Holds everything flexible that turns with a pallet truck's steered motor, through ±95°. Datum: steering axis on the brake's flat top face; x to the right, y to the rear.
- Brake: 103 mm across. Two of its M5 screws may be shared, at x ±39, y −22.5.
- Four lines to clamp about 120 mm above the face, as near the axis as they fit: motor power 9 mm, encoder 6, brake 4, and a brake-release cable in a 6 mm sheath. They rise on the front side.
- Clamps: cushioned, one M5 screw each, 8.5 mm beside the lead.
- The release wire pulls a lever at x 29, y −75, 21 mm below the face, straight up. Its sheath ends in an M6 fitting.
- The bracket must come off without dismantling the brake's third screw.

Leads near the axis mostly twist, while leads far out are dragged round. So I stand a plate right on the steering axis and clamp all four lines to its front.

It is one laser-cut piece of 4.76 mm S235 with a single fold. The upright is 96 mm wide and 132 high, with four tapped M5 holes in a row at 120 mm. The leads lie side by side, the farthest 42 mm from the axis. At this thickness the sheet holds the threads itself, so no nuts have to be reached from behind.

The foot lies on the brake under the two front screws and leaves the third free. From it a tongue runs out to x 29, y −75, with a tapped M6 hole for the sheath's fitting. The wire then drops straight onto the lever, and the sheath's reaction goes back into the brake it is pulling on.

The part in FreeCAD (millimetres):

```python
"""Lead bracket. It lies on the brake under two of its screws, and stands up on the steering axis. Its tongue takes the release cable's sheath."""

import math
import FreeCAD as App
import Part
from FreeCAD import Vector

T5 = 4.76
FORK_BEND = 9
CLEAR = {3: 3.4, 4: 4.5, 5: 5.5, 6: 6.6, 8: 9, 10: 11, 16: 17}  # clearance holes
CLIP_REACH = 8.5
LEDGE_LEADS = {"traction": (-100, 9), "encoder": (-73, 6), "brake": (-47, 4), "home": (63, 4), "steering encoder": (87, 6), "steering": (113, 7)}  # x in a fixed row of clamps elsewhere in the truck, diameter; only the diameters are used here
BRAKE_CIRCLE = 90
BRAKE_LEVER_END = (29, -75)
SHEATH_D = 6
LEAD_HALF = 48
LEAD_CLIP_Z = 120
STEERED_LEADS = {name: (x, LEDGE_LEADS[name][1]) for name, x in (("traction", -42), ("encoder", -17), ("brake", 6))} | {"release": (BRAKE_LEVER_END[0], SHEATH_D)}  # x, diameter


def outline(points, radii):
    """A polygon with a radius at each corner."""
    arcs, ends = [], []
    for i, (p, r) in enumerate(zip(points, radii)):
        if not r:
            arcs.append(None)
            ends.append((p, p))
            continue
        a = (points[i - 1] - p).normalize()
        b = (points[(i + 1) % len(points)] - p).normalize()
        half = a.getAngle(b) / 2
        start = p + a * (r / math.tan(half))
        end = p + b * (r / math.tan(half))
        middle = p + (a + b).normalize() * (r / math.sin(half) - r)
        arcs.append(Part.Arc(start, middle, end).toShape())
        ends.append((start, end))
    edges = []
    for i, arc in enumerate(arcs):
        if arc:
            edges.append(arc)
        edges.append(Part.LineSegment(ends[i][1], ends[(i + 1) % len(ends)][0]).toShape())
    return Part.Face(Part.Wire(edges))


def circle_of(d, count, first=0):
    """Points on a bolt circle."""
    return [(d / 2 * math.cos(math.radians(first + k * 360 / count)), d / 2 * math.sin(math.radians(first + k * 360 / count))) for k in range(count)]


(x, y), front, bend = BRAKE_LEVER_END, -32, -FORK_BEND - 3

# The section of the bent sheet, seen from the right
section = [(bend, 0), (T5, 0), (T5, LEAD_CLIP_Z + 12), (0, LEAD_CLIP_Z + 12), (0, T5), (bend, T5)]
sheet = outline([Vector(-LEAD_HALF, v, w) for v, w in section], [0, FORK_BEND + T5, 0, 0, FORK_BEND, 0])
bracket = sheet.extrude(Vector(2 * LEAD_HALF, 0, 0))
top_corners = [e for e in bracket.Edges if e.CenterOfMass.z > LEAD_CLIP_Z + 11.9 and e.Length < T5 + 0.1]
bracket = bracket.makeFillet(5, top_corners)

# The foot and its tongue
foot = [(-LEAD_HALF, bend), (-LEAD_HALF, front), (x - 12, front), (x - 12, y - 12), (x + 12, y - 12), (LEAD_HALF, front), (LEAD_HALF, bend)]
base = outline([Vector(u, v, 0) for u, v in foot], [0, 6, 6, 10, 10, 20, 0]).extrude(Vector(0, 0, T5))
bracket = bracket.fuse(base).removeSplitter()

holes = [Part.makeCylinder(CLEAR[5] / 2, T5 + 2, Vector(u, v, -1)) for u, v in circle_of(BRAKE_CIRCLE, 3, 90)[1:]]
holes.append(Part.makeCylinder(SHEATH_D / 2, T5 + 2, Vector(x, y, -1)))
for u, d in STEERED_LEADS.values():
    holes.append(Part.makeCylinder(5 / 2, T5 + 2, Vector(u + d / 2 + CLIP_REACH, -1, LEAD_CLIP_Z), Vector(0, 1, 0)))

result = bracket.cut(holes).removeSplitter()
Part.show(result)
```
